The roller arms of a pipe-camera carrier are each built from two steel strips, 2 mm thick and 14 mm wide. This part ties the strips together part-way along.

- The strips' inner faces must stay 10.2 mm apart, because a 10 mm lug swings between them 110 mm away.
- Both strips have a 4.2 mm hole here. A solid 4 mm rivet passes through them and this part, and is headed cold on the outside.
- The strips must not draw together or tilt as the rivet is set.
- Load in use is small: up to 35 N at the arm's end.
- It is out in dirty water and is never serviced.
- Each carrier has six arms with one apiece: 7,200 a year.

Setting the rivet squeezes the strips together, so the gap has to be a solid stop, not something the riveter judges. A plain tube 10.2 mm long does it, and leaves the 10 mm lug 0.2 mm of play.

The bore is 4.2 mm, the same as the strips' holes, so the rivet drops through all three and fills them as it swells. The outside is my choice. At 8 mm the end face has 36 mm² of metal and is twice the rivet's diameter, wide enough to keep the strips square, while 3 mm of strip stays clear on each side.

It is drilled and parted off from 8 mm bright bar, with no turning on the outside. I take 303 because it cuts freely at 7,200 a year and still resists the water. Only the length needs watching.

The part in OpenSCAD (millimetres):

```openscad
// Arm spacer.

$fn = 96;

ARM_GAP = 10.2;
PIN_HOLE = 4.2;
BUSH_D = 8;

eps = 0.01;

module spacer(length) {
    difference() {
        cylinder(d = BUSH_D, h = length);
        translate([0, 0, -eps])
            cylinder(d = PIN_HOLE, h = length + 2 * eps);
    }
}

spacer(ARM_GAP);
```
